- A hand-held pipette hangs on the user's middle finger by this hook, which also takes the reaction when the thumb throws off a tip.
- Seat on the housing's back: flat, 15 × 6.6 mm with round ends, the long side across. Its outward direction points backward and 22° below horizontal. Datum: the seat's centre.
- In the seat: a pocket 10.1 × 3.7 mm, 1.2 mm deep. Its floor is 1.2 mm thick, with a central 2.2 mm hole that is reached from inside the housing.
- Load: 45 N vertically upward, 12 mm out from the seat.
- Finger: up to 20 mm thick, from either hand, under the hook; it mustn't slip off the end.
- Wiped with 70% ethanol many times a day, so no dirt traps.
- Yearly need: 10,000.

The hook is a short cantilever that a finger rests under all day. I mould it in PC-ABS, which is tough and takes a tapping screw directly.

Beyond the root its sections are ellipses, so no edge meets the finger, and it is symmetrical for either hand. It reaches 29 mm out and curls down 10.7 mm at the end, which leaves room for a 20 mm finger and keeps it from slipping off.

The root has the seat's own outline, 15 × 6.6 mm with 3.2 mm corner radii, then thins to an ellipse of 14.4 × 4.6 mm at 5 mm out. There the load gives 45 × cos 22° × 7 = 292 N mm on 29.9 mm³, or about 10 MPa, low for this plastic. The body is solid, since a cored underside would collect dirt. An elliptical root would leave a trap too: it would bare the seat's four corners, in ledges about 0.7 mm wide.

One screw from inside the housing holds it. A 10 × 3.6 mm tenon fits the pocket with 0.05 mm a side and stops the hook turning about that screw. It is 1 mm long, 0.2 mm less than the pocket's depth: at the full 1.2 mm, one moulded slightly long would hold the root off the seat and open a gap for dirt.

The model, in FreeCAD:

```python
"""Finger hook. The origin is the seat's centre: -Z points outward, +Y up the housing's back, and a depth is -z."""

import math
import FreeCAD as App
import Part
from FreeCAD import Vector

HOOK_TENON = (10, 3.6, 1)  # shorter than its pocket, which is 1.2 deep, so that the root seats first
HOOK_PILOT = 4.5
HOOK = [(0, 0, 0, 15, 6.6), (1, 5, 8, 14.4, 4.6), (1.2, 10, -2, 14, 4.2), (-0.8, 19, -24, 14, 4), (-5.6, 25.7, -48, 13, 3.8),
        (-9, 28.2, -60, 9.5, 3), (-10.7, 29, -65, 3, 1.2)]  # y, depth, turn, width, thickness
PILOT = 1.55
SEAT_R = 3.2  # corners of the seat, which the root covers


def posts(places, d, start, end, draft=0.7):
    """Round bosses or pins along the pull, d across at the depth start and growing toward end."""
    length = abs(end - start)
    far = d + 2 * length * math.tan(math.radians(draft))
    return [Part.makeCone(d / 2, far / 2, length, Vector(x, y, -start), Vector(0, 0, start - end)) for x, y in places]


def rounded(w, h, r, z):
    x, y = w / 2, h / 2
    k = r * (1 - math.sqrt(0.5))
    return Part.Wire([
        Part.LineSegment(Vector(r - x, -y, z), Vector(x - r, -y, z)).toShape(),
        Part.Arc(Vector(x - r, -y, z), Vector(x - k, k - y, z), Vector(x, r - y, z)).toShape(),
        Part.LineSegment(Vector(x, r - y, z), Vector(x, y - r, z)).toShape(),
        Part.Arc(Vector(x, y - r, z), Vector(x - k, y - k, z), Vector(x - r, y, z)).toShape(),
        Part.LineSegment(Vector(x - r, y, z), Vector(r - x, y, z)).toShape(),
        Part.Arc(Vector(r - x, y, z), Vector(k - x, y - k, z), Vector(-x, y - r, z)).toShape(),
        Part.LineSegment(Vector(-x, y - r, z), Vector(-x, r - y, z)).toShape(),
        Part.Arc(Vector(-x, r - y, z), Vector(k - x, k - y, z), Vector(r - x, -y, z)).toShape(),
    ])


def drawn(w, h, r, start, end, draft=1):
    """A rounded outline carried from one depth to another, shrinking by the draft."""
    inset = abs(end - start) * math.tan(math.radians(draft))
    return Part.makeLoft([rounded(w, h, r, -start), rounded(w - 2 * inset, h - 2 * inset, r - inset, -end)], True, True)


def seat_outline(w, h, r, steps=36):
    """The seat's outline as one closed curve, paced like the ellipses so that the loft doesn't twist."""
    turns = [2 * math.pi * k / steps for k in range(steps + 1)]
    points = []
    for t in turns[:-1]:
        x, side = w / 2 * math.cos(t), round(math.sin(t), 6)
        y = h / 2 - r + math.sqrt(max(r * r - max(abs(x) - w / 2 + r, 0) ** 2, 0))
        points.append(Vector(x, math.copysign(y, side) if side else 0, 0))
    curve = Part.BSplineCurve()
    curve.interpolate(Points=points, PeriodicFlag=True, Parameters=turns)
    return Part.Wire([curve.toShape()])


sections = []
for y, depth, turn, width, thick in HOOK:
    if depth:
        section = Part.Wire([Part.Ellipse(Vector(0, 0, 0), width / 2, thick / 2).toShape()])
    else:  # the root
        section = seat_outline(width, thick, SEAT_R)
    section.Placement = App.Placement(Vector(0, y, -depth), App.Rotation(Vector(1, 0, 0), turn))
    sections.append(section)

hook = Part.makeLoft(sections, True, False, False, 8)
hook = hook.fuse(drawn(*HOOK_TENON[:2], 1, 0, -HOOK_TENON[2])).removeSplitter()
hook = hook.cut(posts([(0, 0)], PILOT, HOOK_PILOT, -2)[0])

result = hook
Part.show(result)
```
